The middle phase bar of a 480 V panelboard lies 29 mm from its neighbours. Between phases, 25.4 mm through air and 50.8 mm over surfaces are required. It needs an insulating cover, 20,000 a year, for indoor use. Sizes are in mm from the middle of the bar's front face.

- The bar is 25 wide, 5 thick and 485 long.
- Five connectors stand on its face at y 0, ±76.2 and ±152.4, each with a foot 18 across and 12.7 high. They are fitted after the cover and need bare copper.
- Their screws enter from behind at x -4, with washers 10.4 wide that must also clamp on copper.
- Plastic bosses 12.2 wide press on the bar's face at y ±203.
- Lugs begin at y ±213.5.
- Walls stand at x ±13.7. In front of the bar and behind it the gap is 0.5.
- Connectors of the other phases cross 20 in front of the bar's face and run down 11.5 beside its edges.
- Plastic dividers at x ±21.7 part the bars and rise 16 in front of their faces.
- It must stay in place without glue and go on by hand.

The gap of 0.5 mm in front and behind calls for a film, so the cover is 0.5 mm polyester, die-cut flat with all its openings and then folded hot.

It covers the bar's face and both edges, which look toward the other phases, and laps 2.7 and 8.5 mm behind. Between these laps it is open from x -9.8 to 4. The film therefore springs over the bar from the front, and the screw washers, which reach from x -9.2 to 1.2, clamp on copper. Film under them would creep and slacken the joint.

Face and edges must be covered because the other phases' connectors cross 20 mm in front of the face, and so 20 to 25 mm from the edges, nearer than the 25.4 mm required through air. Where they run down beside the bar, the dividers stand between. The film alone does not give 50.8 mm over surfaces: from a window's edge to the next bar it is 32.1 mm across. The divider between them adds 16 mm up and 16 mm down, which makes 64.1 mm.

The inside width of 26 mm gives the bar 0.5 mm on each side. Five windows of 18.8 x 13.5 mm leave 0.4 mm round the connector feet. Two 13 mm holes fit over the bosses and keep the wrap from sliding along the bar. At 425 mm long it ends 1 mm short of the lugs at both ends, so none of it gets under a current joint.

The model, in CadQuery:

```python
"""Bus wrap. Film wrapped round the centre bar, with a window for each connector. Origin: the middle of the bar's face"""

import cadquery as cq

INCH = 25.4
SIDES = (-1, 1)
ROW_PITCH = INCH
COVERS, COVER_ROWS = 5, 3
ROWS = COVERS * COVER_ROWS
COVER_PITCH = COVER_ROWS * ROW_PITCH
STACK_LENGTH = ROWS * ROW_PITCH
BUS_T = 5
BUS_SCREW_OFFSET = 12.5  # from the end of the breaker rows to the middle of a boss
WRAP_T, WRAP_INSIDE, WRAP_LENGTH = 0.5, 26, 425
WRAP_EDGES = (-9.8, 4)  # behind the bar, on both sides of the screws
WRAP_HOLE, WRAP_PLAY = 13, 0.4
LINK_WIDTH = 12.7
BLOCK_FOOT = 18

WRAP_HOLES = [(0, s * (STACK_LENGTH / 2 + BUS_SCREW_OFFSET)) for s in SIDES]
WRAP_WINDOW = (BLOCK_FOOT + 2 * WRAP_PLAY, LINK_WIDTH + 2 * WRAP_PLAY)

inside = (
    cq.Workplane("XY", origin=(0, 0, -BUS_T / 2))
    .box(WRAP_INSIDE, WRAP_LENGTH, BUS_T)
    .edges("|Y")
    .fillet(WRAP_T)
)
gap = (
    cq.Workplane("XY")
    .box(WRAP_EDGES[1] - WRAP_EDGES[0], WRAP_LENGTH, WRAP_T, centered=(False, True, False))
    .translate((WRAP_EDGES[0], 0, -BUS_T - WRAP_T))
)
windows = (
    cq.Workplane("XY")
    .rarray(1, COVER_PITCH, 1, COVERS)
    .rect(*WRAP_WINDOW)
    .extrude(WRAP_T)
    .edges("|Z")
    .fillet(WRAP_T)
)
# The plastic bosses that press on the bar pass through these holes and hold the wrap in place.
holes = cq.Workplane("XY").pushPoints(WRAP_HOLES).circle(WRAP_HOLE / 2).extrude(WRAP_T)

wrap = (
    cq.Workplane("XY", origin=(0, 0, -BUS_T / 2))
    .box(WRAP_INSIDE + 2 * WRAP_T, WRAP_LENGTH, BUS_T + 2 * WRAP_T)
    .edges("|Y")
    .fillet(2 * WRAP_T)
    .cut(inside)
    .cut(gap)
    .cut(windows)
    .cut(holes)
)

result = wrap
```
